- Passes torque along a row of gears that links a crawler's axles.
- Meshes on two opposite sides with gears of module 1.5, 23 teeth, 20 degrees, each at 34.5 mm between centres.
- Turns on a drawn cup needle bearing, 12 mm outside and 8 mm wide, on a fixed pin.
- Runs between two flat brass walls 9 mm apart.
- Peak torque 11 N m, in either direction, at up to 73 rpm.
- Greased, in a closed room.
- 1,800 a year.

The centre distance and the mating gears call for 23 teeth. At 11 N m each mesh carries 11 / 0.01725 = 640 N. Over a face of 8 mm that is about 160 MPa at the tooth root, and an idler's teeth are bent both ways in every turn. It is therefore hobbed from 16MnCr5 and case-hardened.

The teeth stop 0.5 mm short of each wall. Only a 17 mm hub comes closer, to 0.1 mm, so the gear is guided near its centre and its teeth never scrape the brass. The bore is 11.98 mm, a press fit for the bearing's thin cup, which takes its roundness from the gear. A 0.3 mm chamfer leads the cup in.

The part in CadQuery (millimetres):

```python
"""Idler gear."""

import math
import cadquery as cq

MODULE, TEETH = 1.5, 23  # nine equal gears a side
BODY_X = 53
WALL_X = 44
TIGHT = 0.02  # seats of bearings and pins are N7 or P7


def cos(degrees):
    return math.cos(math.radians(degrees))


def sin(degrees):
    return math.sin(math.radians(degrees))


def flank(module, teeth, backlash):
    """Points (radius, half angle) of a 20 degree involute from its foot to the tip."""
    r, base = module * teeth / 2, module * teeth / 2 * cos(20)
    involute = lambda radius: math.degrees(math.sqrt(max((radius / base) ** 2 - 1, 0)) - math.acos(min(base / radius, 1)))
    foot = max(base, r - 1.25 * module)
    return [(at, 90 / teeth - math.degrees(backlash / 2 / r) + involute(r) - involute(at)) for at in (foot, (foot + r + module) / 2, r + module)]


def gear_outline(plane, module, teeth, backlash):
    side, root = flank(module, teeth, backlash), module * (teeth / 2 - 1.25)
    on = lambda radius, angle: (radius * cos(angle), radius * sin(angle))
    (low, foot), (middle, half), (tip, top) = side
    outline = plane.moveTo(*on(root, -foot))
    for k in range(teeth):
        mid = 360 / teeth * k
        if low > root:
            outline = outline.lineTo(*on(low, mid - foot))
        outline = (
            outline
            .threePointArc(on(middle, mid - half), on(tip, mid - top))
            .threePointArc(on(tip, mid), on(tip, mid + top))
            .threePointArc(on(middle, mid + half), on(low, mid + foot))
        )
        if low > root:
            outline = outline.lineTo(*on(root, mid + foot))
        outline = outline.threePointArc(on(root, mid + 180 / teeth), on(root, mid + 360 / teeth - foot))
    return outline.close()


BACKLASH = 0.06

hub = cq.Workplane("XY", origin=(0, 0, WALL_X + 0.1)).circle(17 / 2).extrude(BODY_X - WALL_X - 0.2)

gear = (
    gear_outline(cq.Workplane("XY", origin=(0, 0, WALL_X + 0.5)), MODULE, TEETH, BACKLASH)
    .extrude(BODY_X - WALL_X - 1)
    .union(hub)
    .faces(">Z")
    .workplane(origin=(0, 0, BODY_X - 0.1))
    .hole(12 - TIGHT)
    .faces(">Z")
    .edges(cq.selectors.RadiusNthSelector(0))
    .chamfer(0.3)
)

result = gear
```
